Under the nose of a racing quadcopter, a wear piece takes scrapes from tarmac, and two M2 screws clamp the nose mount through it. With y aft from the craft's centre, the screws stand at x ±9.7, y -75, are 10 mm long under pan heads 1.6 mm high, and must pass 4.5 mm of plates above and still enter 3 mm threaded inserts by at least 2 mm. The flat belly above it is 30 mm wide at y -75 and ends at y -82. A headlight strip 13.4 mm wide passes down in front, with its rear face at y -77 at the level of the piece's underside. The strip ends over 10 mm below the piece, and the feet of the motor guards stand 19 mm below it. Allow a knock of 50 N, ten times the craft's weight. The yearly number is 5,000.

Scraping on tarmac calls for metal with some thickness to lose. The screws set the limit: 10 mm and the 0.5 mm by which their heads are sunk, less 4.5 mm of plates and 3 mm of skid, leaves 3 mm, which fills the inserts. A thicker skid would take thread from them. So the skid is 3 mm aluminium 6061-T6, a flat shape that a laser cuts, holes included, before the holes are countersunk.

It is 26 mm wide and 15.5 mm long, and stays inside the belly's edge, so an upward knock presses it flat against the plates and does not bend it. A rearward knock of 50 N puts 25 N on each screw, about 12 MPa in shear.

A notch 14 mm wide runs back to y -76. It leaves 0.3 mm beside the headlight strip and about 1 mm behind it. The countersunk heads centre the skid, and the 2.4 mm holes keep clear of the screws' shanks.

Under plain holes, pan heads stand 1.6 mm below the skid, so they scrape first, and once they are ground away the nose mount comes loose. So the holes are countersunk from below, at 90° and 5.4 mm wide, and the craft's designer is asked for countersunk M2 screws 10 mm long in place of the pan-headed ones. Their heads are 1.2 mm high and lie flush in a 4.4 mm countersink, so here they lie 0.5 mm inside the face, and 3 mm of thread sits in the inserts. At the face, 0.6 mm of metal is left between each countersink and the skid's side. A skid worn down to the heads is due for renewal.

On flat tarmac the guards' feet and the headlight strip touch before the skid does. It meets only kerbs, ridges and stones.

The part in CadQuery (millimetres):

```python
"""Skid."""

import cadquery as cq

M2_CLEAR = 2.2
SKID_SCREW = (9.7, -75)
SKID_T = 3
SKID_SINK_D = 5.4  # an M2 countersunk head is flush at 4.4, so it lies 0.5 inside the wear face


def pair(*points):
    """Each point and its mirror image in x."""
    return [(side * p[0], *p[1:]) for p in points for side in (1, -1)]


def whole(half):
    """A full outline from its half on +x."""
    return [*half, *((-p[0], *p[1:]) for p in reversed(half))]


# corners (x, y, radius)
corners = whole([(7, -76, 1.6), (7, -81.5, 0.5), (9, -81.5, 1), (13, -78.5, 1), (13, -71, 1), (9, -66, 2)])

part = cq.Workplane("XY").polyline([c[:2] for c in corners]).close().extrude(SKID_T)
for x, y, radius in corners:
    part = part.edges(cq.selectors.NearestToPointSelector((x, y, SKID_T / 2))).fillet(radius)

result = (
    part.faces("<Z")
    .workplane(origin=(0, 0, 0))  # from below, the wear face; its y points to -y
    .pushPoints([(x, -y) for x, y in pair(SKID_SCREW)])
    .cskHole(M2_CLEAR + 0.2, SKID_SINK_D, 90)
)
```
